The eyelid of a robot's 121 mm radius eyeball has to hide the eye's two cameras for privacy; their windows never sink below the horizontal, and the eye's round opening reaches 57 degrees to every side of an axis 42 degrees above it. The lid turns on a level axis through the ball's centre, on two 4 mm shoulder pins with M3 threads that meet it 128.5 mm to either side, and its front edge travels from 14 degrees below the horizontal to 86 above. On the left a link drives it through a third such pin, 125 mm out and 24 mm from the axis, with up to 108 N when someone holds the lid, and it must pass behind a bezel 126 mm from the centre while wearing a glued cloth 0.8 mm thick; 2,000 a year.

Shut, the front edge is at least 14 degrees below the lowest place that a camera's window can take. The opening's upper end lies at 99 degrees, so the lid spans about 118 degrees and its back edge stops some 5 degrees beyond.

It is a thin ball segment moulded in ABS, which takes glue well. An inner radius of 122.5 mm clears the ball by 1.5 mm; with a 1.8 mm wall and the cloth it reaches 125.1 mm, 0.9 mm inside the bezel.

The link's force enters at the free edge of this thin wall. Round the driven pivot the wall is therefore 3.5 mm thick, which gives (3.5/1.8)² = 3.8 times the bending strength. This cheek reaches 22 degrees from the axis and runs out over 5 more, behind the bezel, where nobody sees it and no cloth lies. Three 10 mm bosses take threaded inserts for the pins.

The part in build123d (millimetres):

```python
"""Eyelid."""

import math
from build123d import *

LID_R, LID_ARCH = 122.5, 40  # the lid's edge lies in a plane this far ahead of its axis
LID_WALL = 1.8
LID_BACK = 20
LID_PULL = 40  # the lid's mould opens this far from the plane of its edge
CHEEK_WALL, CHEEK_SPAN, CHEEK_TAPER = 3.5, 22, 5  # the lid's wall round its driven pivot, how far it reaches from the axis, and the angle over which it runs out
LEVER = 24
LEVER_X = 125
HUB_X = 128.5
UP = (Align.CENTER, Align.CENTER, Align.MIN)
SUB = Mode.SUBTRACT


def polar(r, degrees):
    return r * math.cos(math.radians(degrees)), r * math.sin(math.radians(degrees))


def facing(at, way):
    """A place whose z points along way."""
    return Location(Plane(at, z_dir=way))


def outline(*points, plane=Plane.XZ):
    """A closed outline. A point (x, y, r) is reached on an arc, anticlockwise if r is positive."""
    with BuildSketch(plane) as sketch:
        with BuildLine():
            for a, b in zip(points, points[1:] + points[:1]):
                RadiusArc(a[:2], b[:2], -b[2]) if len(b) > 2 else Line(a[:2], b[:2])
        make_face()
    return sketch.sketch


def rod(d, z0, z1, at=(0, 0), mode=Mode.ADD):
    with Locations((*at, min(z0, z1))):
        Cylinder(d / 2, abs(z1 - z0), align=UP, mode=mode)


def block(x0, x1, y0, y1, z0, z1, mode=Mode.ADD):
    with Locations(((x0 + x1) / 2, (y0 + y1) / 2, (z0 + z1) / 2)):
        Box(abs(x1 - x0), abs(y1 - y0), abs(z1 - z0), mode=mode)


def bore(d, at, way, depth):
    """A hole that enters at a point and runs along way."""
    with Locations(facing(at, way)):
        Cylinder(d / 2, depth, align=UP, mode=SUB)


def lid_wedge():
    """What lies behind the lid's front edge and ahead of its back edge."""
    with BuildPart() as wedge:
        with Locations(Rot(LID_PULL, 0, 0)):
            block(-200, 200, -LID_ARCH, 200, -LID_BACK, 200)
    return wedge.part


LID_HOLES = [(4, (HUB_X, 0, 0), (-1, 0, 0), 8), (4, (-HUB_X, 0, 0), (1, 0, 0), 8), (4, (LEVER_X, LEVER, 0), (-1, 0, 0), 8)]
holes = LID_HOLES

outer, cheek = LID_R + LID_WALL, LID_R + CHEEK_WALL
with BuildPart() as lid:
    Sphere(outer, rotation=(0, 0, -90), arc_size1=0, align=(Align.CENTER, Align.CENTER, Align.MIN))
    # A cheek beyond the cloth carries the link's force into the shell when the lid is held
    revolve(outline((0, 0), (cheek, 0), (*polar(cheek, CHEEK_SPAN), cheek), polar(LID_R, CHEEK_SPAN + CHEEK_TAPER), plane=Plane.XY), Axis.X, 180)
    add(lid_wedge(), mode=Mode.INTERSECT)
    with Locations(Plane.YZ):  # pivots and the link's pin
        for side in (1, -1):
            rod(10, side * 115, side * HUB_X)
        rod(10, 115, LEVER_X, (LEVER, 0))
    Sphere(LID_R, rotation=(0, 0, -90), mode=SUB)
    for hole in holes:
        bore(*hole)

result = lid.part
```
